In a shot-location array one microphone has to stand well above the others. This part holds it up.

- Below, it is fixed in a thick plastic plate, of HDPE, in a socket 19 mm deep, made to suit.
- Above, it carries a small metal head. It enters the head by 12 mm and ends 108 mm above the plate's surface.
- The microphone's lead, 1.4 mm thick, runs down inside to the plate.
- A careless hand may push the head sideways with 50 N, about 124 mm above the plate. The part must not take a set, because the microphone's position is used in the calculation.
- Weather: open air, -25 to +65 °C.
- Make 600 a year; every unit has two.

The lead has to run inside and the push can come from any side, so this is a round tube. I use 6061-T6, 13 mm outside with a 2 mm wall, sawn to 19 + 108 = 127 mm.

The push gives 50 N × 124 mm = 6.2 N m at the plate. The section modulus is 166 mm³, so the stress is about 37 MPa. Yield is some 276 MPa, so the tube itself springs back.

The socket is the weak spot. About its middle the push gives 50 N × 133.5 mm = 6,675 N mm, and it presses the plastic with up to 6 × 6,675 / (13 × 19²) + 50 / (13 × 19) = 8.7 MPa. That is for a whole socket. The lead's groove in the plate, 6 mm wide, opens one side of the socket's lowest 4 mm and leaves only 7 of the 13 mm to bear there. With the pressure again taken as linear, a push on the head away from the groove presses the plastic at the tube's foot with about 11.4 MPa. HDPE yields at some 25 MPa at 20 °C, but at only some 11 MPa at +65 °C, so a push on a hot day may leave the tube leaning. Push a sample at that heat, away from the groove, and measure its lean before the series is made.

The 9 mm bore passes the lead freely. The plate's socket is bored 0.1 mm under the tube's size, and the tube is pressed in. That alone doesn't hold a plain tube: from 20 to 65 °C the socket outgrows the tube by about 0.08 mm, and the plastic's creep takes the rest. So the lowest 18 mm carry a diamond knurl against pull and twist, 13.4 mm across its tips, rolled with a pin in the bore to back the thin wall. The tips bite 0.25 mm into the 12.9 mm socket all round. Heat takes 0.04 mm of that, and creep eases the pressure but leaves the plastic standing between the tips.

Both ends have a 0.5 mm chamfer, inside and out, because sharp ones would shave the socket and could chafe the lead. At the foot the chamfer takes 0.25 mm of the bearing length, and the knurl adds 0.4 mm to its width, so the pressures above stay within 3%.

The model, in CadQuery:

```python
"""Stalk, drawn upward from its lower end, which lies 19 mm under the plate's surface."""

import cadquery as cq

STALK_D = 13
STALK_WALL = 2
STALK_L = 127
STALK_EDGE = 0.5  # chamfer at both ends, inside and out
KNURL_D = 13.4  # across the tips of the diamond knurl that holds the foot in the plate
KNURL_L = 18

stalk = cq.Workplane("XY").circle(STALK_D / 2).extrude(STALK_L)

# The knurl is drawn as a plain band over its tips
knurl = cq.Workplane("XY").circle(KNURL_D / 2).extrude(KNURL_L)

result = (
    stalk.union(knurl)
    .faces(">Z")
    .workplane()
    .hole(STALK_D - 2 * STALK_WALL)
    .faces("<Z or >Z")
    .edges()
    .chamfer(STALK_EDGE)
)
```
